Needed: 120,000 a year of a strip that closes the underside of a drone's hollow arm and hides the motor's wires. x runs along the arm from its hinge, z up from the arm's underside, in mm.

- Channel in the arm: 8.8 wide between its flanks, centred on the arm. Its walls are thicker up to x 20.
- Motor pod: Ø25.5 at the underside, its centre at x 143 and 6.4 off the arm's centre line, toward the wires. So its round wall starts at x 130.3, but meets the far flank only at x 136.2. The channel runs on into the pod. The leg's round plate, as wide as the pod, closes it from just below the underside and is fitted after the cover; nothing stands up from the plate before x 137.6.
- Two bosses in the arm, Ø3.5, end at z 2.8, on the centre line at x 26 and x 112. They take 1.7 × 6 mm screws with heads Ø3.2 × 1.4.
- Wires lie along one flank from z 3.0 up. From x 24 toward the hinge they sink, to z 1.5 at x 20.3, and leave the arm at its root.
- Nothing may stand below the arm's underside, screw heads included.
- It carries no flight load, but meets grass and grit on landing. It must come off for repair.

Since the arm carries the loads, the cover can be thin: a 1 mm strip of PC-ABS, 8.5 mm wide, which leaves 0.15 mm to each flank. It runs from x 20.3, just past the thick walls, to x 137, over the leg's plate. The pod sits to one side, so a strip that ended just short of it, at x 130.2, would leave a wedge up to 6 mm long open to grass and grit at the far flank. At x 137 the strip ends 0.8 mm past the pod's wall there, and 0.6 mm short of what stands up from the plate. Its end is square, so it fits both arms. The leg comes off before it.

The screws shape the rest. The bosses end 2.8 mm up, so the strip rises to them in two cups. Each has a 1 mm seat under the boss and a 3.6 mm well below it. The screw's head then ends 0.4 mm inside the underside and does not catch on the ground. The cups stop at 2.8 mm, under the wires, which pass over them at z 3.0 and sink only nearer the hinge.

It is injection moulded. The outside and the wells face one way and the cups the other, so a plain two-part mould is enough.

The part in build123d (millimetres):

```python
"""Rear arm cover."""

import math
from build123d import *

WALL = 1.1
DRAFT = 1.0
CORE_DRAFT = 0.6
CLEAR_D = 1.9
WELL_D = 3.9
ARM_W = 10.6
COVER_T = 1
COVER_START = 7
REAR_COVER_SCREWS = (26, 112)
REAR_COVER_START = 20.3
REAR_COVER_END = 137  # past the pod's wall at the far flank, over the leg's plate
CUP_H = 2.8
FLANK_T = {"front": WALL, "rear": 0.9}  # thickness of the arm's flanks


def tan(angle):
    return math.tan(math.radians(angle))


def prism(corners, z0, z1, lean=DRAFT, grow=0, at=None):
    """A drafted extrusion of an anticlockwise outline of corners (x, y, radius), moved out by grow. Its sides lean in toward z1,
    counted from the height at; lean may list one angle a side."""
    count, at, way = len(corners), z0 if at is None else at, math.copysign(1, z1 - z0)
    leans = lean if isinstance(lean, list) else [lean] * count
    points = [Vector(c[0], c[1]) for c in corners]
    normals = [(b - a).normalized().cross(Vector(0, 0, 1)) for a, b in zip(points, points[1:] + points[:1])]

    def corner(k, z):
        m, n = normals[k - 1], normals[k]
        p, q = (grow - tan(leans[i]) * (z - at) * way for i in (k - 1, k))
        return points[k] + Vector(p * n.Y - q * m.Y, q * m.X - p * n.X) / m.cross(n).Z + Vector(0, 0, z)

    low, high = ([corner(k, z) for k in range(count)] for z in (z0, z1))
    loops = [low, high, *[[low[k - 1], low[k], high[k], high[k - 1]] for k in range(count)]]
    solid = Solid(Shell([Face(Wire.make_polygon(loop)) for loop in loops])).fix()
    radii = {k: round(c[2] + grow * math.copysign(1, normals[k - 1].cross(normals[k]).Z), 3)
             for k, c in enumerate(corners) if len(c) > 2 and c[2]}
    for radius in sorted({r for r in radii.values() if r > 0.1}):
        solid = solid.fillet(radius, [solid.edges().sort_by(lambda e: (e.center() - (low[k] + high[k]) / 2).length)[0]
                                      for k in radii if radii[k] == radius])
    return solid


def bar(x0, x1, y0, y1, z0, z1, lean=CORE_DRAFT, r=0, grow=0, at=None):
    """A drafted rib, pad or pocket on a rectangle."""
    x0, x1, y0, y1 = min(x0, x1), max(x0, x1), min(y0, y1), max(y0, y1)
    return prism([(x0, y0, r), (x1, y0, r), (x1, y1, r), (x0, y1, r)], z0, z1, lean, grow, at)


def post(x, y, d, z0, z1, lean=CORE_DRAFT):
    """A drafted boss or core pin, d across at z0, that narrows toward z1."""
    plane, length = Plane((x, y, z0), x_dir=(0.6, 0.8, 0), z_dir=(0, 0, z1 - z0)), abs(z1 - z0)
    return Solid.make_cone(d / 2, d / 2 - tan(lean) * length, length, plane) if lean else Solid.make_cylinder(d / 2, length, plane)


def screw_cup(x, y, z0, top):
    """A sunk seat for a screw's head: its body, its well and its hole."""
    return post(x, y, WELL_D + 1.6, top, z0, -DRAFT), post(x, y, WELL_D - 0.3, top - 1, z0 - 8, -DRAFT), post(x, y, CLEAR_D, top - 2,
                                                                                                              top + 1, 0)


start = REAR_COVER_START
end = REAR_COVER_END
screws = REAR_COVER_SCREWS
flank = FLANK_T["rear"]
rise = 0.0

half, seats = ARM_W / 2 - flank - 0.15, [(x, (x - COVER_START) * tan(rise)) for x in screws]
with BuildPart() as cover:
    add(bar(start, end, -half, half, 0, COVER_T, 2, 1).rotate(Axis((COVER_START, 0, 0), (0, -1, 0)), rise))
    add([screw_cup(x, 0, z + COVER_T / 2, z + CUP_H)[0] for x, z in seats])
    add([cut for x, z in seats for cut in screw_cup(x, 0, z, z + CUP_H)[1:]], mode=Mode.SUBTRACT)

result = cover.part
```
